A robot's swinging lower arm has an open channel about 77 mm wide in its outer side, where a 34 mm cable conduit runs, and this part covers it against dust and knocks. With the shoulder axis as zero and the arm's centreline as middle, the flat rims are 90 mm across outside and carry M5 threads 36.5 mm to each side at heights of 126 and 382 mm, in bosses that reach inward to about 29 mm from the middle; the conduit lies 3 mm below the rims in between, but rises out through their plane at about 80 to 130 mm and again at 370 to 425 mm. The arm accelerates hard, so weight counts, and the yearly need is 300.

Every gram here is swung by the shoulder motor, so I use aluminium sheet. At 2 mm it weighs about 130 g; steel of the same thickness would be near 380 g. The part is flat, so laser cutting gives the whole form but for its rounded edges.

It is 88 mm wide, 1 mm inside the rims on each side, and bears on them by about 5 mm. It runs from 80 to 425 mm.

A notch at each end lets the conduit out. Each is 66 mm wide at its mouth, because the conduit sways as the arm moves, and narrows to about 44 mm before its rounded end, which leaves 5 mm on each side of the conduit. The inner corners are rounded by 17 mm, close to the conduit's own radius, so no sharp corner rubs it. The laser leaves the sheet's edges square, though, and these could chafe the conduit as it sways, so after cutting the whole outline is rounded by 0.5 mm on both faces, which is simpler than stopping at the notches. Four 5.5 mm holes stand clear of the notches.

The part in CadQuery (millimetres):

```python
"""Arm cover."""

import cadquery as cq

CLEAR = {3: 3.4, 4: 4.5, 5: 5.5, 6: 6.6, 8: 9, 10: 11, 12: 13.5, 16: 18}
CENTRE = (0, 0)


def corners(width, height, about=CENTRE):
    return [(about[0] + i * width / 2, about[1] + j * height / 2) for i, j in ((1, 1), (-1, 1), (-1, -1), (1, -1))]


COVER_T = 2
ARM_COVER_W, ARM_COVER_FROM, ARM_COVER_TO, NOTCH_L = 88, 80, 425, 54
ARM_COVER_SCREWS = corners(73, 256, (0, 254))

half, mouth, throat = ARM_COVER_W / 2, 33, 19
low, high = ARM_COVER_FROM, ARM_COVER_TO
cover = (
    cq.Workplane("XY")
    .polyline([(half, low), (half, high), (mouth, high), (throat, high - NOTCH_L - 6), (-throat, high - NOTCH_L - 6), (-mouth, high), (-half, high),
               (-half, low), (-mouth, low), (-throat, low + NOTCH_L), (throat, low + NOTCH_L), (mouth, low)])
    .close()
    .extrude(COVER_T)
)
for x, radius in ((half, 2), (mouth, 3), (throat, 17)):
    cover = cover.edges("|Z").filter(lambda e: abs(abs(e.Center().x) - x) < 0.01).fillet(radius)
cover = cover.faces("|Z").edges().fillet(0.5)  # the conduit sways in the notches
cover = (
    cover.faces(">Z")
    .workplane(origin=(0, 0, COVER_T))
    .pushPoints(ARM_COVER_SCREWS)
    .hole(CLEAR[5])
)

result = cover
```
